- Lets the knob of a window crank spin while the crank goes round.
- Crank eye: die-cast zinc, 6 mm bore, 9.5 mm long, 11 mm across. Measure from its rear face.
- Knob: zinc, with a 4.5 mm blind hole 13.5 mm deep, its foot wanted at 10 mm so that it turns freely.
- Behind the eye there is room for 3 mm.
- Fingers pull sideways with up to 57 N, and a hand that leans on the knob presses with up to 100 N, both about 10 mm beyond the eye.
- The knob must stay on for the life of the window.
- 50,000 a year; indoors, some damp.

Three steps do the work. An 8 mm head, 1.5 mm thick, holds behind the eye. A 5.88 mm shank turns in the 6 mm bore. A knurled tail, 12 mm long, is pressed into the knob.

The shank is 10 mm long, 0.5 mm more than the eye. The knob is pressed on until its foot meets the shoulder, so the end play comes from the pin and not from the press operator.

The weakest section is the tail at the shoulder. With the leaning hand's load taken as wholly sideways, it sees 100 N × 9.5 mm / 9.3 mm³ = 102 MPa, about half of what makes soft C10C yield. All the steps get smaller in one direction, so the pin is cold headed in one die. The knurl is rolled and the pin zinc plated. The tail's end is tapered to enter the hole, which keeps 1.5 mm of room beyond it.

The part in CadQuery (millimetres):

```python
"""Knob pin. The knob is pressed on its knurled tail as far as the shoulder, which sets the end play"""

import cadquery as cq

CRANK_EYE_L = 9.5
CRANK_EYE_BORE = 6
EYE_PLAY = 0.12
KNOB_BORE = 4.5
KNOB_PLAY = 0.5
KNURL_L = 12

r, shoulder = (CRANK_EYE_BORE - EYE_PLAY) / 2, CRANK_EYE_L + KNOB_PLAY
tail = KNOB_BORE / 2 + 0.03  # the knurl's crests stand 0.3 over the knob's bore, but it is drawn plain
end = shoulder + KNURL_L

result = (
    cq.Workplane("XZ")
    .moveTo(0, -1.5)
    .lineTo(4 - 0.8, -1.5)
    .tangentArcPoint((0.8, 0.8))
    .lineTo(4, 0)
    .lineTo(r, 0)
    .lineTo(r, shoulder)
    .lineTo(tail, shoulder)
    .lineTo(tail, end - 1)
    .lineTo(tail - 0.3, end)
    .lineTo(0, end)
    .close()
    .revolve(360, (0, 0, 0), (0, 1, 0))
)
```
